Each foot of a small walking toy has one wheel under it, so we use 200,000 a year. It rolls as the foot slides forward. When the foot is pushed back, the wheel shifts a little and its tyre jams against a brake.

The tyre is a standard rubber O-ring, 9 mm inside with a 1.5 mm cord. The wheel runs in a slot 2.9 mm wide between two ABS cheeks, whose outer faces are 5.2 apart. The cheeks have long holes 2.2 high, entered from below through a neck 1.7 wide. The axle has to snap in there and stay in.

One wheel may carry the whole robot, 1.8 N. There is no grease, and there will be floor dust. The tyre must stay on when it jams.

Wheel and axle are one acetal moulding. It slides dry in the ABS cheeks and saves a steel pin.

The axle is 2.0 mm, which gives 0.2 of play in the holes and has to be pushed through the 1.7 neck. It is 5.0 long, just inside the cheeks' outer faces. The load is small: half of 1.8 N at less than 1 mm from the wheel's face bends it with about 1 MPa.

The disc is 2.6 wide in the 2.9 slot. Its sides fall away slightly toward the rim, so it rubs near the hub if at all.

The groove's floor is 9.0 mm across, the O-ring's own inside size. The rim is 10.2, so the cord sits 0.6 deep and 0.9 of it stands out to grip floor and brake. To go on, the ring stretches by 13 %. The mould splits along the axle, because the groove could not be drawn out endways.

CAD program (CadQuery, mm):

```python
"""Wheel. Rolls forward and locks backward."""

import cadquery as cq

WHEEL_D, TYRE_BORE, TYRE_CORD, WHEEL_W, AXLE_D, CHEEK_X = 10.2, 9, 1.5, 2.6, 2, 2.6

half, groove = WHEEL_W / 2, TYRE_BORE / 2 + TYRE_CORD / 2

wheel = (
    cq.Workplane("XZ")
    .polyline([(0, -half), (AXLE_D, -half), (WHEEL_D / 2, 0.1 - half), (WHEEL_D / 2, half - 0.1), (AXLE_D, half), (0, half)])
    .close()
    .revolve(360, (0, 0), (0, 1))
)
tyre = cq.Workplane("XZ").moveTo(groove, 0).circle(TYRE_CORD / 2).revolve(360, (0, 0), (0, 1))
axle = cq.Workplane("XY").circle(AXLE_D / 2).extrude(CHEEK_X - 0.1, both=True)

result = wheel.cut(tyre).union(axle)
```
